Core of a roller tray that slides out of a driverless vehicle with a 50 kg tote. Datum: x from the shoulders at the rollers' rear ends, y along the slide from the tray's middle, z up from the runners' tops.
- Nine rollers along x, M8 rear ends at z 62, y pitch 65. One may carry the whole tote for a moment, half of it at this end.
- Stop rod: M8, y 265, z 168.
- Two runners below at x 71 and 313: M6 at y ±97.5 and ±227.5, 4 mm pins at y ±255.
- Front wall: x 382 to 392, M5 below.
- Gear rack and its guard below, near x 171 to 189, fitted with the rollers already in.
- A belt guard closes the rear up to z 200: M4 at z 184, y 0 and ±200, and tabs in the floor at x 37, midway between rollers.
- Cables come up at x 91.5, y 80. Their drag chain's bracket sits below: M4 at x 91.5, y 112 and 128.
- Two end stops below: M5 at x 252 and 278, y -162.5 and 227.5.
- Two tote sensors on the floor: M4 at x 235 and 265, y -227.5 and 32.5.
- Slotted plates, welded to the floor, hold the rollers' front ends.
- Light, since it hangs out 500 mm. 100 a year.

The rollers must lie square to the runners, so I put both sets of holes in one sheet. The floor and the wall that holds the axles are a single piece of 3 mm 5052 aluminium, laser cut and bent once with a 4 mm inside radius. One bend then sets the height of all nine axles together.

Half a tote is 245 N at a roller's end. It runs down in the plane of the wall, where 3 mm is ample. The floor then carries it in bending, 66.5 mm from the wall's middle to the runner's edge: 16.3 N m. The stiff wall spreads this over at least two roller pitches, 130 mm, which makes 84 MPa; 5052-H32 yields at about 160, so 3 mm holds there too. The light alloy keeps the overhang down. The wall is 195 mm high, just enough for the stop rod's hole and the belt guard's clinch nuts. Its ends are cut away for the guard's caps.

The floor is 590 mm long. Its screws for runners and rack lie midway between rollers, where 15 mm is open, so a key reaches them with the rollers in. The pin holes are reamed together with the runners once these are set parallel.

CAD program (FreeCAD, mm):

```python
"""Tray floor. Its x = 0 lies 150 ahead of the rollers' rear shoulders, the brief's datum; y and z are the brief's."""

import FreeCAD as App
import Part
from FreeCAD import Vector
import math

LARGE_WAY = 25
SLIDE_PIN = (4, 12)
FRONT_X = 242
TRAY_DRAG_X = -58.5
TRAY_DRAG_Y = (-200, 120)
TRAY_DRAG_PITCH = 16
TRAY_DRAG_SCREWS = [(TRAY_DRAG_X, TRAY_DRAG_Y[1] + i * TRAY_DRAG_PITCH / 2) for i in (1, -1)]
SLIDE_X, SLIDE_L, REACH, MIDDLE_REACH = 42, 590, 500, 200
RUNNER_X = 121
RUNNER_PIN_Y = (-255, 255)
GEAR_W = 16
GEAR_X = 14
RACK_W = 15
TRAY_RACK_X = GEAR_X + 2 * GEAR_W - RACK_W / 2
RACK_GUARD_X = 20.5
STOP_X = 115
STOP_PITCH = 26
STOP_BLOCK = (40, 10, 28)
BUFFER_H = 30
STOP_POST = 20
STOP_POST_Y = -117.5
TRAY_STOP_Y = (STOP_POST_Y - STOP_POST / 2 - BUFFER_H, STOP_POST_Y + STOP_POST / 2 + BUFFER_H + REACH - MIDDLE_REACH)
TRAY_Z = 624
TRAY_T = 3
TRAY_BACK = -153
WALL_T = 10
TRAY_INSIDE = TRAY_BACK + TRAY_T
GUARD_T = 2
GUARD_TOP = 824
GUARD_X = -112
CAP_T = 6
GUARD_SCREW_Y, GUARD_SCREW_Z = (-200, 0, 200), 808
ROLLER_Z = 686
ROLLER_PITCH = 65
ROLLERS = 9
ROLLER_Y = [(i - (ROLLERS - 1) / 2) * ROLLER_PITCH for i in range(ROLLERS)]
GAP_Y = [y + ROLLER_PITCH / 2 for y in ROLLER_Y[:-1]]
TRAY_SCREW_Y, TRAY_RACK_SCREW_Y = [GAP_Y[i] for i in (0, 2, 5, 7)], GAP_Y[3::2]
TAB_W = 10
ROD_Y = 265
ROD_Z = 792
TOTE_EYES, TOTE_PITCH = [(100, GAP_Y[4]), (100, GAP_Y[0])], 30  # tote aboard, and open end clear
TOTE_SCREWS = [(x + i * TOTE_PITCH / 2, y) for x, y in TOTE_EYES for i in (1, -1)]
CLINCH = {4: 5.4, 5: 6.4}  # holes for self-clinching nuts
CLEAR = {3: 3.4, 4: 4.5, 5: 5.5, 6: 6.6, 8: 9, 10: 11}
SIDES = (1, -1)
UP = Vector(0, 0, 1)
AHEAD = Vector(1, 0, 0)
LEFT = Vector(0, 1, 0)


def block(x, y, z):
    """A block between limits."""
    return Part.makeBox(abs(x[1] - x[0]), abs(y[1] - y[0]), abs(z[1] - z[0]), Vector(min(x), min(y), min(z)))


def rounds(axis, d, limits, spots=((0, 0),)):
    """Cylinders along an axis between limits; a spot gives the other two coordinates."""
    k, low = "XYZ".index(axis), min(limits)
    way = (AHEAD, LEFT, UP)[k]
    return [Part.makeCylinder(d / 2, max(limits) - low, Vector(*spot[:k], low, *spot[k:]), way) for spot in spots]


def folded(back, front, top, t, radius, y):
    """The section of a bent sheet, from its outer limits and the inside radius."""
    bend = radius + t
    cx, cz = back + bend, bend

    def corner(r):
        k = r * math.sqrt(0.5)
        return Part.Arc(Vector(cx - r, y, cz), Vector(cx - k, y, cz - k), Vector(cx, y, cz - r)).toShape()

    return Part.Face(Part.Wire([
        Part.makeLine(Vector(back, y, top), Vector(back, y, cz)),
        corner(bend),
        Part.makeLine(Vector(cx, y, 0), Vector(front, y, 0)),
        Part.makeLine(Vector(front, y, 0), Vector(front, y, t)),
        Part.makeLine(Vector(front, y, t), Vector(cx, y, t)),
        corner(radius),
        Part.makeLine(Vector(back + t, y, cz), Vector(back + t, y, top)),
        Part.makeLine(Vector(back + t, y, top), Vector(back, y, top)),
    ]))


TRAY_STOP_SCREWS = [(STOP_X + i * STOP_PITCH / 2, y - s * STOP_BLOCK[1] / 2) for y, s in zip(TRAY_STOP_Y, SIDES) for i in SIDES]
TRAY_WAY = (TRAY_DRAG_X, 80)
TRAY_RACK_SCREWS = [(TRAY_RACK_X, y) for y in TRAY_RACK_SCREW_Y] + [(RACK_GUARD_X, y) for y in TRAY_RACK_SCREW_Y[::2]]
RUNNER_PINS = [(SLIDE_X + s * RUNNER_X, y) for s in SIDES for y in RUNNER_PIN_Y]


def make_tray_floor():
    """The floor and the rear wall, which holds the axles."""
    t, end = TRAY_T, SLIDE_L / 2
    section = folded(TRAY_BACK, FRONT_X, GUARD_TOP - GUARD_T - TRAY_Z - 3, t, 4, -end)
    floor = section.extrude(Vector(0, 2 * end, 0))
    cuts = []
    for s in SIDES:  # the guard's end caps close these corners
        cuts.append(block((TRAY_BACK, GUARD_X + 0.5), (s * (end - CAP_T - 0.5), s * end), (0, GUARD_TOP)))
    wall = (TRAY_BACK, TRAY_INSIDE)
    cuts += rounds("X", CLEAR[8], wall, [(y, ROLLER_Z - TRAY_Z) for y in ROLLER_Y] + [(ROD_Y, ROD_Z - TRAY_Z)])
    cuts += rounds("X", CLINCH[4], wall, [(y, GUARD_SCREW_Z - TRAY_Z) for y in GUARD_SCREW_Y])
    cuts += rounds("Z", CLEAR[6], (0, t), [(SLIDE_X + s * RUNNER_X, y) for s in SIDES for y in TRAY_SCREW_Y])
    cuts += rounds("Z", CLEAR[5], (0, t), [(FRONT_X - WALL_T / 2, y) for y in TRAY_SCREW_Y] + TRAY_RACK_SCREWS + TRAY_STOP_SCREWS)
    cuts += rounds("Z", CLEAR[4], (0, t), TRAY_DRAG_SCREWS)
    cuts += rounds("Z", SLIDE_PIN[0], (0, t), RUNNER_PINS)
    cuts += rounds("Z", LARGE_WAY, (0, t), [TRAY_WAY])  # cable way
    cuts += rounds("Z", CLINCH[4], (0, t), TOTE_SCREWS)
    for y in GAP_Y:  # for the guard's tabs
        cuts.append(Part.makeBox(2 * GUARD_T, TAB_W + 2, t, Vector(GUARD_X - 1.5 * GUARD_T, y - TAB_W / 2 - 1, 0)))
    return floor.cut(cuts).removeSplitter()


result = make_tray_floor()
Part.show(result)
```
